Owners pull this disc off a robot's mop spindle to wash the cloth beneath it. It carries and wets a spinning cloth. Heights are from the floor, with the mop down.
- Cloth: 125 mm across, 4 mm thick, held by hook tape stuck to the disc.
- Spindle: steel hexagon, 6 mm across flats, from 9 to 15, with a tapered tip. A 6 × 2 mm magnet must sit directly under it.
- Water drips from above at 26 mm from the axis.
- The robot's underside is at 16.5, with a 16 mm hole round the spindle. The whole mop rises 8 mm, so the disc has room up to 8.5; only a hub may go higher.
- 180 rpm; 2.9 N down; torque up to 0.3 N m.
- It must find the spindle when offered 2 mm off centre.
- 200,000 a year.

Height is the tight limit: with 8 mm of lift, nothing outside the hub may stand above 8.5 mm. The disc is 122 mm across and 3.1 mm thick, and its stiffening rim ends at 8. The cloth overhangs it by 1.5 mm all round, so cloth rather than plastic meets the skirting.

Water falls into a sunk ring between radii of 23 and 29 mm. Low ridges on both sides hold it there, and eight slots 3 mm wide let it through to the cloth.

The hub is 11.6 mm across, inside the 16 mm hole. Its hexagonal socket is 6.25 mm across flats and opens in a funnel of 9.6 mm, which guides the spindle's tapered tip. The magnet's pocket lies below the socket, over 3 mm of solid plastic. Six low spokes brace hub and disc.

ABS takes the hook tape's adhesive and stands washing. It is moulded from a central gate under the cloth, where the mark is hidden.

The part in OpenSCAD (millimetres):

```openscad
/*
Pad holder. Water drips into the ring round the hub and through its slots onto the cloth.
*/

$fn = 180;

DRAFT = 0.6;
PAD_D = 125;
SPINDLE_HEX = 6;
SPINDLE_Z = [9, 15];

foot = SPINDLE_Z[0];
shoulder = SPINDLE_Z[1];
r = PAD_D / 2 - 1.5;
hub_d = 11.6;
hub_top = shoulder - 0.1;
socket = SPINDLE_HEX + 0.25;
lead_in = 1.7;
eps = 0.01;

function polar(r, angle) = r * [cos(angle), sin(angle)];

module arc_slot(r, start, end, d, n = 24) {
    polygon(concat(
        [for (i = [0:n]) polar(r + d / 2, start + (end - start) * i / n)],
        [for (i = [1:n - 1]) polar(r, end) + polar(d / 2, end + 180 * i / n)],
        [for (i = [0:n]) polar(r - d / 2, end - (end - start) * i / n)],
        [for (i = [1:n - 1]) polar(r, start) + polar(d / 2, start + 180 + 180 * i / n)]
    ));
}

// A hexagonal pocket from z0 up to its mouth at z1, narrowing by the draft on the way down
module hex_pocket(flats, z0, z1) {
    translate([0, 0, z0])
        cylinder(
            h = z1 - z0,
            r1 = (flats / 2 - (z1 - z0) * tan(DRAFT)) / cos(30),
            r2 = flats / 2 / cos(30),
            $fn = 6
        );
}

module body() {
    // Plate, rings and drafted hub
    rotate_extrude()
        polygon([
            [0, 4], [r, 4], [r, 6], [r - 0.5, 8], [r - 2.2, 8], [r - 2.7, 7.1],
            [32, 7.1], [31.5, 8], [30, 8], [29, 6], [23, 6], [22, 8], [20.5, 8], [20, 7.1],
            [hub_d / 2, 7.1], [hub_d / 2 - (hub_top - 7.1) * tan(DRAFT), hub_top], [0, hub_top]
        ]);

    // Ribs
    for (a = [0, 60, 120])
        rotate([0, 0, a])
            translate([-21, -0.75, 7])
                cube([42, 1.5, 1]);
}

difference() {
    body();

    // Drip slots
    translate([0, 0, 4 - eps])
        linear_extrude(2.5 + eps)
            for (a = [0:45:315])
                arc_slot(26, a + 7, a + 38, 3);

    hex_pocket(socket, foot, shoulder);

    // with the spindle's cone, it finds a pad that is offered 2.5 aside
    translate([0, 0, hub_top - lead_in - 0.1])
        cylinder(h = lead_in + 0.1 + eps, r1 = socket / 2 - 0.1, r2 = socket / 2 + lead_in + eps);

    translate([0, 0, foot - 2])
        cylinder(h = 2 + eps, d = 6.03);
}
```
